- 50,000 a year, for the battery bay of a small indoor robot. Joins two rows of AA cells in series; no wire is attached.
- Datum: midway between the rows, on the face toward the cells; x across, y up from the cells' axes.
- Rows at x -7.4 and 7.4. At 7.4 a cell's plus pole, about 5 mm across, presses directly with 10 N. At -7.4 a coil spring, 6 mm outside and 0.6 mm wire, pushes with 10 N and must be held by this part.
- Slot: 27.1 wide, roof at y 7.4, open below; 0.45 mm between lips and backing ribs. Ribs at 3.1 mm either side of each row's axis.
- A hole 3.8 wide and 1.1 long leads through the 1.4 mm roof at x 0. The roof's top is free on the cells' side.
- Must stay in when the cells are out. Current up to 1 A.

Two separate plates and a wire would do this job with two solder joints more. One plate across both rows needs none: 26.8 x 14.4 mm, 0.3 mm thick, stamped from mild steel and nickel-plated so that the pressed contact stays clean.

The two rows ask for different faces. The plus pole gets plain flat metal. On the other row two claws, lanced from the plate, stand 1.5 mm high inside the spring's end turn and are spread over its wire. They sit 7.4 mm off the middle, on that row's axis, so the spring pushes straight. The ribs behind each row carry the 2 x 10 N, so the thin strip doesn't have to.

A tag 3.2 mm wide passes up through the roof in the middle and is folded over it, toward the cells, where the surface is free. It only holds the plate in, so it has no hole for a wire.

CAD program (CadQuery, mm):

```python
"""Bridge contact. z = 0 lies on the plate's back, against the ribs, 0.3 behind the brief's datum; z points toward the cells."""

import math
import cadquery as cq

WALL = 1.4
FLOOR_Z = 7.6
LEDGE_Z = 23.8
FLOOR_TOP, DECK_Z = FLOOR_Z + WALL, LEDGE_Z + WALL
CELL_Y = 7.4
CELL_Z = (FLOOR_TOP + LEDGE_Z) / 2
CONTACT_T, CONTACT_W, CONTACT_H, CONTACT_R = 0.3, 12, 14.4, 1
BRIDGE_W = CONTACT_W + 2 * CELL_Y
TAG_W = 3.2
FOLD_R, FOLD_L = 0.2, 6.8  # the tag is folded toward the cells on top of the bay's roof, which holds the plate in
FOLD_Y = DECK_Z - CELL_Z - FOLD_R
CLAW_W, CLAW_SPAN, CLAW_H, CLAW_R, CLAW_GAP = 1.6, 4.6, 1.5, 0.2, 0.5  # claws that hold a cell spring


def curl(plane, start, side, r, top, width):
    """A strip that leaves the plate at start, bends up toward side with inner radius r and ends at height top."""
    outer = r + CONTACT_T
    diagonal = math.sqrt(0.5)
    return (
        cq.Workplane(plane)
        .moveTo(start, 0)
        .threePointArc((start + side * outer * diagonal, outer - outer * diagonal), (start + side * outer, outer))
        .lineTo(start + side * outer, top)
        .lineTo(start + side * r, top)
        .lineTo(start + side * r, outer)
        .threePointArc((start + side * r * diagonal, outer - r * diagonal), (start, CONTACT_T))
        .close()
        .extrude(width / 2, both=True)
    )


claws_x = -CELL_Y
knee = CLAW_SPAN / 2 + CLAW_R

plate = cq.Workplane("XY").rect(BRIDGE_W, CONTACT_H).extrude(CONTACT_T).edges("|Z").fillet(CONTACT_R)
slot_y = (CLAW_W + CLAW_GAP) / 2
window = (
    cq.Workplane("XY", origin=(claws_x, 0, 0))
    .rect(2 * knee, CLAW_W + 2 * CLAW_GAP)
    .extrude(CONTACT_T)
    .pushPoints([(0, -slot_y), (0, slot_y)])
    .rect(2 * knee + 0.6, CLAW_GAP)
    .extrude(CONTACT_T)
)
plate = plate.cut(window)

for s in (1, -1):  # each claw is rooted at the window's end and curls up and inward
    plate = plate.union(curl("XZ", claws_x + s * knee, -s, CLAW_R, CONTACT_T + CLAW_H, CLAW_W))

knee_z = CONTACT_T + FOLD_R
tip_z = knee_z + FOLD_L - TAG_W / 2
root = cq.Workplane("XY", origin=(0, CONTACT_H / 2, 0)).box(
    TAG_W, FOLD_Y - CONTACT_H / 2, CONTACT_T, centered=(True, False, False)
)
tip = (
    cq.Workplane("XZ", origin=(0, FOLD_Y + FOLD_R, 0))
    .moveTo(TAG_W / 2, tip_z)
    .threePointArc((0, knee_z + FOLD_L), (-TAG_W / 2, tip_z))
    .close()
    .extrude(-CONTACT_T)
)

result = plate.union(root).union(curl("YZ", FOLD_Y, 1, FOLD_R, tip_z, TAG_W)).union(tip)
```
